- Closes a greased wheel gearbox on a mower and carries the wheel's outer bearing.
- Datum: axle centre, y up; depths outward from the joint face.
- Case wall: 4 mm, round at radius 54 about (0, 0) and (0, 40), and 33 about the layshaft at (−29.6, 44.9).
- M5 screws: (51.7, 58.8), (−9.6, 94.2), (−50.5, 71.7), (−56.5, 0), (0, −55), (54.9, −2.9). Dowels, 4 mm: (27.5, 87.6), (−41.5, −36.1).
- On the axle: bearing 47 × 14 from depth 9.5; seal 35 × 7 from 24.5. On the layshaft: bearing 22 × 7 from 6.5. Allow 0.3 mm for shims.
- The gear's teeth reach depth 4.5, and its 34 mm hub 7.5. The turning hub has a 46 mm recess from depth 29.5 to 35.5.
- Grease filling and venting: M8.
- Wheel load 564 N at depth 60.5; inner bearing at −14.5.
- 2,400 a year, in wet grass.

With 2,400 a year a die pays, and the stepped nose and bosses come almost free in A380. Walls and floor are 4 mm, with 1.5° of draft outside and about 3° in the cores.

The wheel's overhang puts 564 × 75 / 31 = 1.4 kN on the large bearing. Spread over its 47 × 14 mm seat, that is about 2 MPa.

Every seat opens toward the joint face. Face, both bearing seats, seal bore and dowel holes are therefore milled in one set-up, which keeps the shafts parallel and the seal concentric. The seats are 0.3 mm deeper than the bearings, for the shims.

The seal goes in from inside, against a lip with a 28 mm hole. The nose ends at 44 mm diameter inside the hub's recess, with 1 mm all round, so grass has no straight way to the seal. A boss takes the M8 thread.

CAD program (build123d, mm):

```python
"""Gear cover. z runs outward along the axle, and the joint face lies at z = 34.5: take 34.5 off a z to get the brief's depth."""

from functools import cache
from math import acos, atan2, cos, degrees, dist, radians, sin, tan
from build123d import *

CUT = Mode.SUBTRACT
CLEAR = {3: 3.4, 4: 4.5, 5: 5.5, 6: 6.6, 8: 9, 10: 11}  # clearance holes, ISO 273


def polar(radius, angle, about=(0, 0)):
    return about[0] + radius * cos(radians(angle)), about[1] + radius * sin(radians(angle))


MOTOR_AT = (0, 40)
FIRST = dict(module=0.8, pinion=10, wheel=65, shift=0.4)
SECOND = dict(module=1.25, pinion=12, wheel=74, shift=0.3)
FIRST_SPAN, SECOND_SPAN = (s["module"] * (s["pinion"] + s["wheel"]) / 2 for s in (FIRST, SECOND))
LAY_ANGLE = 90 + degrees(acos((SECOND_SPAN**2 + MOTOR_AT[1] ** 2 - FIRST_SPAN**2) / (2 * SECOND_SPAN * MOTOR_AT[1])))
LAY_AT, AXLE_AT = polar(SECOND_SPAN, LAY_ANGLE), (0, 0)
CASE_R, LOBE_R, CASE_WALL, DRAFT, CORE_DRAFT, STOCK, BLEND = 54, 33, 4, 1.5, 3, 0.6, 0.8
CASE_FACE = 34
GASKET_T = 0.5
COVER_FACE, COVER_FLOOR, COVER_BACK = CASE_FACE + GASKET_T, 41, 45
NOSE_STEPS = ((56, 62), (44, 68))  # diameter, height
BOSS_D = 11
FILLER_AT, FILLER_THREAD, FILLER_BOSS = (18, 62), 8, (16, 49)  # takes 40 g of lithium EP gear grease, NLGI 1, and then the breather
COVER_SCREWS = [polar(55, 20, MOTOR_AT), polar(55, 100, MOTOR_AT), polar(34, 128, LAY_AT), polar(56.5, 180), polar(55, -90), polar(55, -3)]
DOWELS = [polar(55, 60, MOTOR_AT), polar(55, -139)]
DOWEL_D = 4
BEARINGS = {"608": (8, 22, 7, 12.5), "6001": (12, 28, 8, 17.1), "6002": (15, 32, 9, 20.4), "6204": (20, 47, 14, 28.6)}
LAY_BEARING_Z = (8, 41)
AXLE_BEARING_Z = (15.5, 44)
END_FLOAT = 0.3  # over the bearings in the cover; shims, picked at assembly, take up all but 0.05 of it
LAY_FLOOR, AXLE_FLOOR = LAY_BEARING_Z[1] + BEARINGS["608"][2] + END_FLOAT, AXLE_BEARING_Z[1] + BEARINGS["6204"][2] + END_FLOAT
SEAL = (20, 35, 7)
SEAL_Z = 59
SEAL_STOP_D = 28
RELIEF = 0.8
LEAD = 0.5
SEAT_PLAY = 0.01


def rounds(d, z0, z1, at=((0, 0),), mode=Mode.ADD, plane=Plane.XY, draft=0):
    """Bosses or holes from z0 to z1 over a plane; with draft they narrow toward z1."""
    high = abs(z1 - z0)
    feet = [Plane(plane.from_local_coords((x, y, z0)), plane.x_dir, plane.z_dir * (1 if z1 > z0 else -1)) for x, y in at]
    top = d / 2 - high * tan(radians(draft))
    add([Solid.make_cone(d / 2, top, high, foot) if draft else Solid.make_cylinder(d / 2, high, foot) for foot in feet], mode=mode)


def holes(d, z0, z1, at=((0, 0),), plane=Plane.XY, draft=0):
    rounds(d, z0, z1, at, CUT, plane, draft)


def hull(circles, z=0):
    """The face that a band round these circles encloses; (centre, radius), anticlockwise."""
    pairs = list(zip(circles, circles[1:] + circles[:1]))
    ways = [degrees(atan2(b[1] - a[1], b[0] - a[0]) - acos((ra - rb) / dist(a, b))) for (a, ra), (b, rb) in pairs]
    edges = []
    for k, ((a, ra), (b, rb)) in enumerate(pairs):
        sweep_angle = (ways[k] - ways[k - 1]) % 360
        edges.append(Edge.make_three_point_arc(*[(*polar(ra, ways[k - 1] + f * sweep_angle, a), z) for f in (0, 0.5, 1)]))
        edges.append(Edge.make_line((*polar(ra, ways[k], a), z), (*polar(rb, ways[k], b), z)))
    return Face(Wire(edges))


def case_outline(inset, z):
    """Round about axle and motor"""
    return hull([(AXLE_AT, CASE_R - inset), (MOTOR_AT, CASE_R - inset), (LAY_AT, LOBE_R - inset)], z)


def case_body(inset, face, back, draft, edge):
    """The gearbox's outline, drafted from the parting face to its back, where the edge is rounded."""
    start = case_outline(inset, face)
    with BuildPart() as part:
        extrude(start if back > face else -start, abs(back - face), taper=draft)
        fillet(part.faces().sort_by(Axis.Z)[-1 if back > face else 0].edges(), edge)
    return part.part


def inside_corners(part):
    """The edges where two faces meet in a hollow corner; the floors of small cored holes are left out."""
    beside, corners = {}, []
    for face in part.faces():
        for edge in face.edges():
            beside.setdefault(edge, []).append(face)
    for edge, faces in beside.items():
        a, b = (face.normal_at(edge @ 0.5) for face in (faces[0], faces[-1]))
        if a.dot(b) < 0.9 and not (edge.is_closed and edge.length < 30) and part.is_inside(edge @ 0.5 + (a - b).normalized() * 0.02):
            corners.append(edge)
    return corners


def seat_cut(d, mouth, floor, at, relief=0, play=SEAT_PLAY):
    """A machined bearing seat with its lead-in, and a relief that frees the inner ring."""
    way = 1 if floor > mouth else -1
    holes(d + play, mouth, floor, [at])
    holes(d + 2 * LEAD, mouth, mouth + way * 2 * LEAD, [at], draft=45)
    if relief:
        holes(relief, floor, floor + way * RELIEF, [at])


@cache
def gear_cover_casting():
    face, nose, seal_stop = COVER_FACE - STOCK, NOSE_STEPS[1][1], SEAL_Z + SEAL[2]
    with BuildPart() as cover:
        add(case_body(0, face, COVER_BACK, DRAFT, 2))
        rounds(BOSS_D, face, COVER_BACK, COVER_SCREWS + DOWELS, draft=DRAFT)
        rounds(BEARINGS["608"][1] + 8, COVER_BACK - 2, LAY_FLOOR + CASE_WALL, [LAY_AT], draft=DRAFT)
        rounds(FILLER_BOSS[0], COVER_BACK - 2, FILLER_BOSS[1], [FILLER_AT], draft=DRAFT)
        for (d, top), foot in zip(NOSE_STEPS, (COVER_BACK, NOSE_STEPS[0][1])):
            rounds(d, foot, top, draft=DRAFT)
        fillet([e for e in cover.edges().filter_by(GeomType.CIRCLE) if e.is_closed and e.radius > 20 and e.center().Z < nose - 1], 1.5)
        add(case_body(CASE_WALL, face, COVER_FLOOR, CORE_DRAFT, 1.5), mode=CUT)
        holes(BEARINGS["608"][1] - STOCK, COVER_FLOOR, LAY_FLOOR - STOCK, [LAY_AT], draft=CORE_DRAFT)
        holes(BEARINGS["6204"][1] - STOCK, COVER_FLOOR, AXLE_FLOOR - STOCK, draft=CORE_DRAFT - 0.5)
        holes(SEAL[1] - STOCK, AXLE_FLOOR - STOCK, seal_stop - STOCK, draft=CORE_DRAFT)
        fillet(inside_corners(cover.solid()), BLEND)
        holes(6, COVER_FLOOR, FILLER_BOSS[1] - 3, [FILLER_AT], draft=CORE_DRAFT)
        holes(5, face, COVER_BACK - 1, COVER_SCREWS, draft=CORE_DRAFT)
        holes(3.5, face, COVER_BACK - 1, DOWELS, draft=CORE_DRAFT)
    return cover.part


with BuildPart() as cover:
    add(gear_cover_casting())
    split(bisect_by=Plane.XY.offset(COVER_FACE))
    seat_cut(BEARINGS["608"][1], COVER_FLOOR, LAY_FLOOR, LAY_AT, 17)
    seat_cut(BEARINGS["6204"][1], COVER_FLOOR, AXLE_FLOOR, AXLE_AT)
    seat_cut(SEAL[1], AXLE_FLOOR, SEAL_Z + SEAL[2], AXLE_AT, play=0)
    holes(SEAL_STOP_D, SEAL_Z, NOSE_STEPS[1][1])
    holes(FILLER_THREAD, COVER_FLOOR, FILLER_BOSS[1], [FILLER_AT])
    holes(CLEAR[5], COVER_FACE, COVER_BACK, COVER_SCREWS)
    holes(DOWEL_D + 0.05, COVER_FACE, COVER_BACK, DOWELS)

result = cover.part
```
